Seal wanted between the lid and the rim of an oil-filled battery box on a submersible. The aluminium lid lies over ten 12 V batteries wired in series to 120 V.

Datum: the box's centre; x along it, y across, in mm.
- Rim: 1,037.4 × 847.4 outside, 12.7 wide.
- 26 M6 screws on the rim's middle line: at x = 0, ±150, ±300 and ±450 on the long sides, and at y = ±75, ±225 and ±375 on the short ones.
- Two M26 connectors pass the lid at (−250, ±50), each with a 12 mm terminal post that hangs into the box.
- Four M14 oil fittings pass it at (−335, −235), (0, −235), (335, −235) and (335, 235).
- The lid is 12.7 thick and the threads of all six are 12 long, so they end inside it.
- Two threaded holes for anodes go right through the lid at (−335, 330) and (0, 330), and must not leak.
- No loose lead may touch the lid.
- Oil inside, seawater outside, nearly equal pressure.
- Two a year.

A narrow frame would seal the rim, but it would leave the aluminium lid uncovered above 120 V terminals. A whole sheet does both jobs: it seals, and it insulates the underside of the lid. It also covers the two anode holes from below, but it is no second barrier there: nothing presses it to the lid round them, and oil gets in above it through the six openings. The anodes' own threads must keep the water out alone, so they must be set in thread sealant.

NBR stands up to the oil. At 3 mm it can be squeezed by 0.5 mm, enough to follow the scatter of a welded rim under a lid that is held every 150 mm.

The sheet overlaps the box by 5 mm all round, so a small error in laying it still covers the rim. Screw holes are 6.6 mm. The threads of the connectors and oil fittings end inside the lid, so the sheet reaches in under them: its openings are 14 mm at the connectors, 1 mm clear of their posts all round, and 10 mm at the oil fittings. Six openings of 30 mm, to clear the largest thread, would be too wide for a lid that no loose lead may touch: they would leave a ring of bare aluminium 2 mm wide round each connector and 8 mm wide round each oil fitting. The gasket is knife-cut from flat sheet, with no mould.

CAD program (build123d, mm):

```python
"""Box gasket. A whole sheet, which also insulates the lid from the terminals."""

import math
from build123d import *

SIDES = (-1, 1)  # port, starboard
CUT = Mode.SUBTRACT
POWER_POST, UNION = 12, 14  # the connectors' terminal posts, and the thread of the oil fittings
CLEAR = {3: 3.4, 4: 4.5, 5: 5.5, 6: 6.6, 8: 9, 10: 11, 12: 13.5, 16: 17.5, 20: 22, 24: 25}
T13 = 12.7


def belt(*posts):
    """The outline of a belt laid anticlockwise round posts (x, y) or (x, y, radius); a negative radius makes a hollow corner."""
    posts, runs, edges = [(Vector(p[0], p[1]), p[2] if len(p) > 2 else 0) for p in posts], [], []
    for (a, ra), (b, rb) in zip(posts, posts[1:] + posts[:1]):
        out = (b - a).normalized().rotate(Axis.Z, -math.degrees(math.acos((ra - rb) / (b - a).length)))
        runs.append((a + out * ra, b + out * rb))
    for (a, b), (c, _) in zip(runs, runs[1:] + runs[:1]):
        edges += [Edge.make_line(a, b), *([Edge.make_tangent_arc(b, b - a, c)] if (c - b).length > 1e-6 else [])]
    return Face(Wire(edges))


def oblong(x0, x1, y0, y1, r=0):
    return belt((x0 + r, y0 + r, r), (x1 - r, y0 + r, r), (x1 - r, y1 - r, r), (x0 + r, y1 - r, r))


def disc(d, x=0, y=0):
    return Pos(x, y) * Face(Wire.make_circle(d / 2))


def discs(d, centres):
    return [disc(d, x, y) for x, y in centres]


def plate(outline, thickness, windows=(), holes=()):
    """A flat piece on z = 0: its outline less its windows, then holes from any side."""
    with BuildPart() as piece:
        with BuildSketch():
            add(outline)
            if windows:
                add(list(windows), mode=CUT)
        extrude(amount=thickness)
        if holes:
            add(list(holes), mode=CUT)
    return piece.part


GASKET = 3
CELL = (198, 400, 560)
CELL_ROWS = 5
CELL_GAP = 11
BOX_LENGTH = CELL_ROWS * CELL[0] + 2 * (CELL_GAP + T13)
BOX_WIDTH = 2 * (CELL[1] + CELL_GAP + T13)
LID_SCREW_XS = range(-450, 451, 150)
LID_SCREW_YS = range(-375, 376, 150)
BLADDER_PITCH = 335
BLADDER_Y = 235
BLADDERS = [(k * BLADDER_PITCH, -BLADDER_Y) for k in (-1, 0, 1)] + [(BLADDER_PITCH, BLADDER_Y)]
LID_SCREWS = [(x, s * (BOX_WIDTH - T13) / 2) for x in LID_SCREW_XS for s in SIDES] + [(s * (BOX_LENGTH - T13) / 2, y) for y in LID_SCREW_YS for s in SIDES]
LID_CONNECTORS = [(-250, s * 50) for s in SIDES]
margin = 5
thickness = GASKET
holes = discs(POWER_POST + 2, LID_CONNECTORS) + discs(UNION - 4, BLADDERS)  # narrower than the threads above them, so that they bare none of the lid

result = plate(oblong(-BOX_LENGTH / 2 - margin, BOX_LENGTH / 2 + margin, -BOX_WIDTH / 2 - margin, BOX_WIDTH / 2 + margin, margin), thickness, discs(CLEAR[6], LID_SCREWS) + holes)
```
